This is the insulating body of a 12 kV vacuum bottle, holding its two live ends apart. Heights are from its lower end face.

- Length between the two metal sealing rings: 109 mm. Each ring is 61.5 mm across and is brazed flat to an end face.
- Each ring has a 48.8 mm pilot that enters the body and must centre with 0.2 mm of play on diameter.
- A floating metal shield is brazed inside. The underside of its 48.4 mm brim sits at 41 mm; its 42 mm body hangs below the brim, and the bend between them has a 1.2 mm inside radius.
- Creepage outside: at least 120 mm. Outside room: 72 mm across.
- Loads: 1 bar from outside, and 100 N sideways at the top with the bottom held.
- It sees brazing at about 800 °C, then indoor air outside and high vacuum inside.
- 30,000 a year.

The surface must be longer than the 109 mm body, so the outside is ribbed. Eleven ribs at 8.5 mm pitch, 64 mm across, give about 137 mm of creepage.

Alumina stays vacuum-tight and takes the brazing heat. It is pressed isostatically, turned green and fired. Firing is not exact enough for the pilots, so the 49 mm bore, the ends and the ledge are ground, with stock left for this.

The wall is about 4 mm at the rib roots and 6 mm at the smooth band. The side push bends the root section with only 9,900 / 8,400 = 1.2 MPa. Rib tips have 2 mm radii and roots 1.2 mm, so no sharp notch starts a crack.

The shield rests on a ledge of 43 mm bore, which clears its body by 0.5 mm all round. Its top edge has a 1 mm radius to clear the bend too: one of 0.3 mm would foul it and hold the brim about 0.1 mm off its braze land. That leaves a flat 1.7 mm wide under the brim. The corner where the ledge meets the 49 mm bore has a 0.3 mm radius. The ledge is 3 mm thick at its edge and slopes back at 45° beneath. Braze lands are metallised and the outside is glazed.

The part in build123d (millimetres):

```python
"""Envelope. Alumina tube; stock is what is ground off its ends, bore and ledge."""

from math import cos, radians, tan
from build123d import *

BODY_D, BODY_H, BODY_CHAMFER = 61, 109, 0.4
BORE_D = 49  # ground, since it centres the shields
RIB_D, RIB_PITCH, RIB_FLANK, RIB_TIP_R, RIB_ROOT_R = 64, 8.5, 52, 2, 1.2
RIB_GROUPS = [(6, 4), (50.5, 7)]  # first crest and number of ribs, below and above the smooth band
LEDGE_D, LEDGE_H, LEDGE_AT, LEDGE_R = 43, 3, 41, 0.3  # the vapour shield is brazed on its metallised top
LEDGE_EDGE_R = 1  # clears the bend under the shield's brim
stock = 0

slope, over = tan(radians(RIB_FLANK)), 1 / cos(radians(RIB_FLANK)) - 1
tip = RIB_D / 2 + RIB_TIP_R * over
root, foot = tip - slope * RIB_PITCH / 2, (tip - BODY_D / 2) / slope
ribs = []
for first, count in RIB_GROUPS:
    wave = [(root if k % 2 else tip, first + k * RIB_PITCH / 2) for k in range(2 * count - 1)]
    ribs += [(BODY_D / 2, first - foot), *wave, (BODY_D / 2, wave[-1][1] + foot)]
bore, seat = BORE_D / 2 - stock, LEDGE_AT + stock
ledge = [(bore, seat), (LEDGE_D / 2, seat), (LEDGE_D / 2, LEDGE_AT - LEDGE_H), (bore, LEDGE_AT - 2 * LEDGE_H + stock)]
with BuildPart() as envelope:
    with BuildSketch(Plane.XZ) as wall:
        Polygon((bore, -stock), (BODY_D / 2, -stock), *ribs, (BODY_D / 2, BODY_H + stock), (bore, BODY_H + stock), *ledge, align=None)
        corners = wall.vertices().filter_by_position(Axis.Y, 1, BODY_H - 1)
        fillet([v for v in corners if v.X < RIB_D / 2 and abs(v.Y - seat) > LEDGE_R], RIB_ROOT_R)
        fillet([v for v in wall.vertices() if abs(v.Y - seat) < LEDGE_R and v.X < bore - LEDGE_R], LEDGE_EDGE_R)
        fillet([v for v in wall.vertices() if abs(v.Y - seat) < LEDGE_R and v.X > bore - LEDGE_R], LEDGE_R)
        fillet([v for v in wall.vertices() if v.X > RIB_D / 2], RIB_TIP_R)
        ends = wall.vertices().group_by(Axis.Y)
        chamfer(ends[0] + ends[-1], BODY_CHAMFER + stock)
    revolve(axis=Axis.Z)

result = envelope.part
```
